Needed: the inner end wall of the pocket round a speaker's volume roller, 2,000 a year. It carries the roller's encoder and separates the pocket from the electronics.

Interfaces, from the roller's axis (rearward and up positive):
- bulkhead face at -18.5, free for glue over 13 mm of the wall's thickness;
- underside of the housing's top at +2, cut away over the 5 mm next to the pocket, with a recess above the axis, 14 mm wide and 7 mm high;
- back panel's foam tape at +23.5;
- lining block against the pocket side, reaching down to -55;
- encoder body 12 mm wide and 15 high, centred on the axis, standing 10 mm into the wall with its pins;
- a 2.5 mm steel plate on the pocket side, held by three countersunk 3 x 12 mm wood screws at (-13, -5), (13, -5) and (0, -17).

A careless push on the roller brings 100 N straight onto the plate, and source changes press it many times a day.

The push and the small screws decide the material: 12 mm plywood, routed and painted. It holds short screws better than MDF under repeated presses. It is also thicker than the encoder with its pins, and within the bulkhead's glue face.

The wall is 42 x 57 mm and fills the space from the bulkhead to the tape and from the top down to -55. The encoder's opening is 14 mm wide, 1 mm clear on each side, with 3 mm corners for the cutter. It reaches down to -9 and runs out through the top edge, where the recess in the housing continues it.

Glue remains along 57 mm of bulkhead and 28 mm of top. The top is cut away over 5 of the wall's 12 mm, so on those edges alone 100 N gives 100/(57 x 12 + 28 x 7) = 0.1 MPa, and the lining block adds more.

The three 2 mm pilot holes go through. The screws enter about 9.7 mm, so their points stay inside the wood.

The part in CadQuery (millimetres):

```python
"""Roller wall. It closes the pocket's inner end and takes the push on the roller; the origin is on the roller's axis."""

import cadquery as cq

DEPTH = 256
HEIGHT = 224
FOOT_H = 5
TOP_Z = FOOT_H + HEIGHT
WALL = 12
THIN = 6
SLEEVE_D, SHADOW_GAP = 190, 5
HOUSING_Y = SLEEVE_D + SHADOW_GAP
HOUSING_D = DEPTH - HOUSING_Y
BAY_Y = HOUSING_Y + WALL
PILOT_3 = 2
GASKET_GAP = 1
ROLLER_Z = 215
ROLLER_Y = HOUSING_Y + HOUSING_D / 2
BLOCK_Z = 160
MOUNT_SCREWS = [(-13, -5), (13, -5), (0, -17)]  # from the roller's axis
ENCODER_WAY = (14, 18)
CORNER_R = 3  # inside corners left by the router
BACK_REBATE = THIN + GASKET_GAP

encoder_way = cq.Workplane("XY").rect(*ENCODER_WAY).extrude(WALL).edges("|Z").fillet(CORNER_R)

wall = (
    cq.Workplane("XY")
    .box(DEPTH - BACK_REBATE - BAY_Y, TOP_Z - WALL - BLOCK_Z, WALL, centered=False)
    .translate((BAY_Y - ROLLER_Y, BLOCK_Z - ROLLER_Z, 0))
    .cut(encoder_way)
    .pushPoints(MOUNT_SCREWS)
    .circle(PILOT_3 / 2)
    .cutBlind(WALL)
)

result = wall
```
